Three loose-swinging blades under a robotic mower sweep a radius of 90 mm at 3,000 rpm, and this guard travels with them. Measure z up from the blades and radii from their spindle. Their disc, 156 mm across, reaches z = 11. The guard hangs under a motor housing whose face is at z = 27, on three 4.2 mm screws at 33.5 mm radius; a rubber lip 1.5 mm thick lies between, and the lip's collar, 27.5 mm in outer radius, must be squeezed in the guard's bore. Beyond 76 mm radius the chassis comes down to z = 26, and behind, other parts begin at 105 mm. Grass must enter upright from the front; feet must be kept out elsewhere. It has to stop a blade that comes loose, 2.5 g at 23 m/s. A 5 mm rod pushed through at 62 mm radius locks the disc for service. 20,000 a year, in wet grass and among stones.

A loose blade brings 0.5 × 0.0025 × 23² = 0.7 J, and stones will hit too, so I want a tough plastic that dents before it cracks. PP does that and sheds wet grass. It is moulded as a shallow bell with a 2.5 mm wall.

The skirt's inner radius is 98.4 mm at its lower edge and 97 mm at the blades, 7 mm outside their tips, and it reaches 8 mm below them at the sides and rear. In front, from 50 mm ahead of the spindle, the edge steps up to 13 mm above the blades, so the grass isn't bent down before it is cut. That alone would leave 130° of the round open at the blades' height, and a blade that comes loose could fly out there. So a comb of twelve upright teeth stands across the mouth, their inner faces in line with the skirt's, down to 8 mm below the blades and within 105 mm radius. At the blades' height they are 4.6 mm wide and 17.3 mm apart from middle to middle. The gaps, 13 mm at most, let the grass in, parted sideways by a few millimetres, and hold back a blade, which is 18 mm wide and flies flat. Only the two end gaps, beside the skirt's sloping edge, widen further down, to 20 mm at the teeth's tips.

Each tooth grows to 5.5 mm wide and 10 mm deep at its root, and runs on as a rib over the skirt's shoulder. PP yields at about 30 MPa, so a blade has to push a tooth sideways with 30 × 10 × 5.5² / 4 / 13 = 175 N to bend it for good, and the whole 0.7 J bends it by 4 mm. The gap is then 17 mm, still less than the blade's 18 mm. That is a narrow margin: blades must be shot at the teeth to prove them, and wet grass mown to see whether the gaps clog. The teeth are thicker than the wall, so they set the cooling time in the mould.

The top slopes down outward and stays under the chassis; the teeth's ribs reach z = 22, 4 mm below it. The bore is 27.2 mm in radius, with a lead-in, and squeezes the collar. Three short bosses reach past the rubber lip to the housing, so the screws clamp plastic and not rubber. A 6 mm hole takes the locking rod.

The part in CadQuery (millimetres):

```python
"""Blade shield."""

import math
import cadquery as cq

CUP_Z = 27
SHIELD_R, SHIELD_SCREW_R, SHIELD_WALL, LIP = 101, 33.5, 2.5, 1.5
SHIELD_BORE = 27.2
LEAD_IN = 0.5
SKIRT_Z, MOUTH_X, MOUTH_Z = -8, -35, 13  # the shield reaches below the blades, but lets the grass in upright at the front
TEETH, TOOTH_PITCH = 12, 10.2  # a comb across the mouth holds back a loose blade; degrees
BIG = (3.4, 8.4, 4.6)


def tan(degrees):
    return math.tan(math.radians(degrees))


def polar(r, degrees, x=0):
    return x + r * math.cos(math.radians(degrees)), r * math.sin(math.radians(degrees))


def post(x, y, tip, root, d, draft=0.6):
    """A round boss or core pin: d across at its tip, wider by the draft toward its root."""
    height = abs(root - tip)
    cone = cq.Solid.makeCone(d / 2, d / 2 + height * tan(draft), height, cq.Vector(x, y, tip), cq.Vector(0, 0, root - tip))
    return cq.Workplane(obj=cone)


def round_about(count, r, first=0, x=0):
    return [polar(r, first + k * 360 / count, x) for k in range(count)]


SHIELD_SCREWS = round_about(3, SHIELD_SCREW_R, 60)
LOCK_R = 62  # a rod through disc and shield holds the disc while blades are changed


def shield_mouth():
    """All that lies under the shield's lower edge."""
    points = [(-150, MOUTH_Z), (MOUTH_X - 15, MOUTH_Z), (MOUTH_X, SKIRT_Z), (150, SKIRT_Z), (150, -60), (-150, -60)]
    return cq.Workplane("XZ").polyline(points).close().extrude(150, both=True)


def shield_tooth():
    """A tooth of the comb, on the x axis: widest where the mould parts, it runs on as a rib over the skirt's shoulder."""
    r, low, z = SHIELD_R, SKIRT_Z - 1, MOUTH_Z + 0.5
    crest = [(r - 2.2, low), (r + 3.2, low), (r + 3.8, z), (r + 2, z + 5.5), (r - 3, z + 8.5), (r - 19, z + 6.5)]
    buried = [(r - 19, z + 5.5), (r - 7, z + 3.5), (r - 6.3, z)]  # within the shield's wall
    widths = ((SKIRT_Z, 2), (z, 2.75), (z + 9, 2.5))  # height, half width
    across = [(half, h) for h, half in widths] + [(-half, h) for h, half in reversed(widths)]
    flanks = cq.Workplane("YZ", origin=(60, 0, 0)).polyline(across).close().extrude(60)
    return cq.Workplane("XZ").polyline(crest + buried).close().extrude(4, both=True).intersect(flanks)


top, w = CUP_Z - LIP, SHIELD_WALL
profile = [
    (SHIELD_BORE + LEAD_IN * tan(30), top),
    (54, top),
    (SHIELD_R - 5, top - 7),
    (SHIELD_R, SKIRT_Z),
    (SHIELD_R - w - 0.1, SKIRT_Z),
    (SHIELD_R - 7.1, top - 9.2),
    (53.8, top - w),
    (SHIELD_BORE, top - w),
    (SHIELD_BORE, top - LEAD_IN),
]
section = (
    cq.Sketch()
    .polygon(profile + profile[:1])
    .vertices(cq.selectors.BoxSelector((SHIELD_R - 8, 0, -1), (SHIELD_R - 4, top, 1)))
    .fillet(4)
    .reset()
)
shield = cq.Workplane("XZ").placeSketch(section).revolve(360, (0, 0, 0), (0, 1, 0))

for x, y in SHIELD_SCREWS:
    shield = shield.union(post(x, y, CUP_Z, top - 1, 7.4))
screw_holes = cq.Workplane("XY", origin=(0, 0, top - 4)).pushPoints(SHIELD_SCREWS).circle(BIG[2] / 2).extrude(CUP_Z + 1 - (top - 4))
shield = shield.cut(screw_holes).cut(post(LOCK_R, 0, 15, CUP_Z, 6, 1)).cut(shield_mouth())

tooth = shield_tooth()
for k in range(TEETH):
    shield = shield.union(tooth.rotate((0, 0, 0), (0, 0, 1), 180 + (k - (TEETH - 1) / 2) * TOOTH_PITCH))

result = shield
```
